Behind the cab of a research rover a radio module sits on a flat tray between two side frames. It needs a cover against dust and knocks, which also holds the tray up.

Datum: the tray's top face, at its front edge on the vehicle's middle plane; x backward, y to the right, z up.
- Tray 89.5 × 91.8 mm, with screw holes at x 18.5 and 69.5, y ±40. ST2.9 screws come from below.
- Frames: inner faces at y ±46. ST2.9 screws enter at x 9.5, z 8 and at x 78.5, z 7.5, on both sides.
- Bolt heads 5.7 across stand 1.7 mm inward at x 56.5, z 7, on both sides.
- Radio: x 41 to 87.3, y −8 to 22, up to z 9.6.
- Its whip aerial, 1.8 mm thick, is plugged in from above at x 85.5, y 15, z 4.6 and leans 12° forward.
- A 2.4 mm lead leaves forward near the middle.
- Quantity: one a year.

The aerial passes through the roof with 0.2 mm to spare, and metal so close would spoil it. So the part is plastic, and outdoors that means ASA. I make a box 14 mm high with 2 mm walls, which leaves 2.4 mm over the radio. It prints upside down on its roof, and everything inside then grows upward from the roof without support.

Four round posts, 6.4 across, reach down to the tray and take its screws in 2.3 mm holes 9 mm deep. For the frame screws there are square blocks, 9.4 mm wide and 9 mm deep. They merge with roof and side wall, so that the side screws carry cover, tray and radio together.

The bolt heads stand further in than the 0.1 mm gap to the frames allows, so each side wall has a slot 7 mm wide, open at the bottom. The aerial passes a 2.2 mm hole drawn at its own 12° lean. A notch 16 × 6 mm in the front wall lets the lead out.

CAD program (CadQuery, mm):

```python
"""Rear cover. The axes run as in the brief, whose datum lies here at (69.5, 0, 203)."""

import cadquery as cq

PILOT = 2.3
SKIN = 2
PCB_T = 1.6
SHOCK_ON_FRAME = {"front": (-113, 66, 216), "rear": (-126, 66, 210)}
FRAME_IN = 46
BONNET_SCREWS = [(79, 211), (148, 210.5)]
BONNET_X, BONNET_Z = (69.5, 159), (203, 217)
COVER_HALF = FRAME_IN - 0.1
BONNET_POSTS = [(x, y) for x in (88, 139) for y in (-40, 40)]
WHIP_AT = (155, 15)
WHIP_D = 1.8
WHIP_LEAN = 12


def block(xs, ys, zs):
    """A box between two x, two y and two z."""
    size = [high - low for low, high in (xs, ys, zs)]
    return cq.Workplane("XY", origin=(xs[0], ys[0], zs[0])).box(*size, centered=False)


SHOCK_HOLES = [(s * SHOCK_ON_FRAME[end][0], SHOCK_ON_FRAME[end][2]) for end, s in (("front", 1), ("rear", -1))]


def bolt_notches(x, zs, half=3.5):
    """Room for the bolt heads that stand on the frames' inner faces."""
    notch = block((x - half, x + half), (FRAME_IN - 2.2, FRAME_IN), zs)
    return notch.union(notch.mirror("XZ"))


RADIO_Z = BONNET_Z[0] + 3

(front, back), (floor, top) = BONNET_X, BONNET_Z

cover = (
    block(BONNET_X, (-COVER_HALF, COVER_HALF), BONNET_Z)
    .edges("|Y and >Z")
    .fillet(1.5)
    .cut(block((front + SKIN, back - SKIN), (SKIN - COVER_HALF, COVER_HALF - SKIN), (floor, top - SKIN)))
)

# Where screws through the side frames enter a cover.
side = cq.Workplane("XZ", origin=(0, COVER_HALF, 0)).pushPoints(BONNET_SCREWS)
bosses = side.rect(9.4, 9.4).extrude(9)
pilots = side.circle(PILOT / 2).extrude(8)
cover = cover.union(bosses).union(bosses.mirror("XZ")).cut(pilots).cut(pilots.mirror("XZ"))

posts = cq.Workplane("XY", origin=(0, 0, floor)).pushPoints(BONNET_POSTS)
cover = cover.union(posts.circle(3.2).extrude(top - floor - SKIN)).cut(posts.circle(PILOT / 2).extrude(9))

whip = (
    cq.Workplane("XY", origin=(*WHIP_AT, RADIO_Z + PCB_T))
    .transformed(rotate=(0, -WHIP_LEAN, 0))
    .circle(WHIP_D / 2 + 0.2)
    .extrude(30)
)

result = (
    cover.cut(whip)
    .cut(block((front, front + SKIN), (-8, 8), (floor, floor + 6)))
    .cut(bolt_notches(SHOCK_HOLES[1][0], (floor, SHOCK_HOLES[1][1] + 3.5)))
)
```
